Adsorbent in a nitrogen generator's two towers is topped up from above, where the machine stands. The roof has an opening for this, and it needs a removable cover.

- The opening is 550 mm wide and 810 mm long, with 10 mm corner radii, in a flat roof 650 mm wide. Its middle lies on the roof's centreline, 470 mm from the rear edge.
- Ten M5 nuts are fixed under the roof. From the opening's middle they lie at 290 mm to each side, at 140 and 420 mm to front and rear, and on the centreline at 420 mm to front and rear.
- A stiffening rib, 76 mm wide and 770 mm long, is joined under the cover along its middle.
- A fan draws the cabinet's air through filter mats, so the joint should let little air past.
- One person lifts the cover off, about once a year.
- The machine may be 1,700 mm high; the roof is at 1,500 mm.
- 150 a year.

With a rib to stiffen it from below, the cover itself can be a flat sheet: 1.5 mm DC01, laser-cut, with no bends. It weighs 0.61 x 0.87 x 1.5 x 7.85 = 6.2 kg, which one person can lift.

At 610 x 870 mm it laps the roof by 30 mm all round. The screws run down the middle of that lap, 15 mm from the cover's edge and 15 mm from the opening, so their heads press sheet on sheet. They are at most 290 mm apart, which keeps the edge down without a folded rim. On a roof 650 mm wide, 20 mm stays free on each side.

The ten holes are 5.5 mm, so each M5 screw has 0.25 mm of play all round to find its nut. The corners have a 10 mm radius, like those of the opening.

Lying on top of the roof, the cover adds only its own 1.5 mm and the screw heads to the height.

The model, in CadQuery:

```python
"""Roof hatch. With it off, the tower lids are unbolted and lifted out with their pipes, and the sieve is poured, from above."""

import cadquery as cq

SHEET = 1.5
HATCH_W = 550
HATCH_L = 810
HATCH_LAP = 30
HATCH_R = 10
CLEAR = {3: 3.4, 4: 4.5, 5: 5.5, 6: 6.6, 8: 9, 10: 12, 16: 17.5}  # ISO 273 holes, by the screw's size

HATCH_SCREWS = [(i * (HATCH_W + HATCH_LAP) / 2, j * (HATCH_L + HATCH_LAP) / 6) for i in (-1, 0, 1) for j in (-3, -1, 1, 3) if i or abs(j) == 3]

result = (
    cq.Workplane("XY")
    .box(HATCH_W + 2 * HATCH_LAP, HATCH_L + 2 * HATCH_LAP, SHEET, centered=(True, True, False))
    .edges("|Z")
    .fillet(HATCH_R)
    .faces(">Z")
    .workplane(origin=(0, 0, SHEET))
    .pushPoints(HATCH_SCREWS)
    .hole(CLEAR[5])
)
```
